This piece stands on the right of a small scissor lift's base and carries the lower ends of the links. We need 1,000 a year, for indoor use with daily wiping.

Datum: outer side face, mid-length, underside; y runs to the rear.
- Base: M5 screws 21.5 mm inboard, at y = ±79.
- Fixed pivot: an M8 screw across the piece at y = -82, 51.5 up. A 16 mm bush bears on the inner side.
- Sliding end: a roller, 11.8 mm across and 2.8 long, runs 51.5 up from y = -8.5 to 81. Your piece must stop it at y = 83.1. It must roll freely between a washer outside and a bush inside.
- Two limit switches lie on the inner side, each on two M2 screws 6.5 apart, 66.5 up. They must be adjustable along y; the outermost screw positions are -12.5 and 87.
- Four small posts are welded inside, 26 to 28.5 up.

If the table jams at its middle, the roller presses down with 1.6 kN.

Wiping and welded posts point to stainless 304. One laser-cut blank with one bend gives wall and foot together, and every hole is cut flat.

The sheet is 2.5 mm, so the 2.8 mm roller stands 0.15 proud on each side and its neighbours do not rub on the wall. In a jam it presses on the slot's straight edge along a line only, so both may be marked there; this has to be tested.

The guide slot is 12 mm wide, 0.2 over the roller. Its rear end is centred at y = 83 and so stops the roller at 83.1; its front end leaves 0.6 mm free.

A 3 mm slot carries both switches. It ends at their outermost screws, so neither can be set too far out. The wall is 74.5 high, which leaves 6.5 mm above that slot, and 193 long, which leaves 7.5 mm behind the guide slot.

The foot is 28 wide, with 5.5 mm holes. How it bends in a jam, with the wall about 20 mm outside the screws, has to be tested.

CAD program (CadQuery, mm):

```python
"""Right base bracket."""

from math import cos, radians, sin, sqrt
import cadquery as cq

FIX_X, FIX_Y = 64.5, 79
BASE_Z = 17
M5_CLEAR = 5.5
M8_CLEAR = 8.4
PIVOT_Y, PIVOT_Z = -82, 68.5
SPAN_LOW = 163
SPAN_HIGH = 75.5
BRACKET_X, BRACKET_L, BRACKET_T, BRACKET_BEND, BRACKET_FOOT = 86, 193, 2.5, 2.5, 28
BRACKET_CORNER, FOOT_CORNER = 5, 1.5
BASE_BRACKET_H = 74.5
SLOT_W, SLOT_FRONT, SLOT_REAR = 12, -9, 83  # the rear end of the guide slot is the table's lower stop
SWITCH_Z, SWITCH_SLOT_W = 83.5, 3
BUSH_D = 16
SWITCH_PITCH = 6.5
SWITCH_SCREW = 2
LEVER_AT = (-5.5, -5.3)
LEVER_L = 8
NOSE_R = 1.5
LEVER_TRIP = 12
NOSE_ALONG, NOSE_Z = LEVER_AT[0] + LEVER_L * cos(radians(LEVER_TRIP)), SWITCH_Z + LEVER_AT[1] - LEVER_L * sin(radians(LEVER_TRIP))
TRIP_BEFORE = sqrt((BUSH_D / 2 + NOSE_R) ** 2 - (NOSE_Z - PIVOT_Z) ** 2) - NOSE_ALONG
TOP_SWITCH_Y, BOTTOM_SWITCH_Y = PIVOT_Y + SPAN_HIGH - TRIP_BEFORE, PIVOT_Y + SPAN_LOW + TRIP_BEFORE
SLOT_PAST_SWITCH = (SWITCH_PITCH + SWITCH_SCREW - SWITCH_SLOT_W) / 2
SWITCH_SLOT_FRONT, SWITCH_SLOT_REAR = TOP_SWITCH_Y - SLOT_PAST_SWITCH, BOTTOM_SWITCH_Y + SLOT_PAST_SWITCH


def angle_section(plane, along, up, t, bend):
    """A folded strip: its outer corner at the plane's origin, its legs along -x and +y."""
    r = bend + t
    return (
        cq.Workplane(plane)
        .moveTo(-along, 0)
        .lineTo(-r, 0)
        .tangentArcPoint((0, r), relative=False)
        .lineTo(0, up)
        .lineTo(-t, up)
        .lineTo(-t, r)
        .tangentArcPoint((-r, t), relative=False)
        .lineTo(-along, t)
        .close()
    )


def bracket(height, pivot):
    """An angle with its heel on the Y axis, its wall up and its foot toward -x."""
    piece = (
        angle_section("XZ", BRACKET_FOOT, height, BRACKET_T, BRACKET_BEND)
        .extrude(BRACKET_L / 2, both=True)
        .faces(">Z").edges("|X").fillet(BRACKET_CORNER)
        .faces("<X").edges("|Z").fillet(FOOT_CORNER)
    )
    wall_openings = (
        cq.Workplane("YZ")
        .moveTo(PIVOT_Y, pivot)
        .circle(M8_CLEAR / 2)
        .moveTo((SLOT_FRONT + SLOT_REAR) / 2, pivot)
        .slot2D(SLOT_REAR - SLOT_FRONT + SLOT_W, SLOT_W)
        .moveTo((SWITCH_SLOT_FRONT + SWITCH_SLOT_REAR) / 2, SWITCH_Z - BASE_Z)
        .slot2D(SWITCH_SLOT_REAR - SWITCH_SLOT_FRONT + SWITCH_SLOT_W, SWITCH_SLOT_W)
        .extrude(-BRACKET_T)
    )
    foot_holes = (
        cq.Workplane("XY")
        .pushPoints([(FIX_X - BRACKET_X, -FIX_Y), (FIX_X - BRACKET_X, FIX_Y)])
        .circle(M5_CLEAR / 2)
        .extrude(BRACKET_T)
    )
    return piece.cut(wall_openings).cut(foot_holes)


result = bracket(BASE_BRACKET_H, PIVOT_Z - BASE_Z)
```
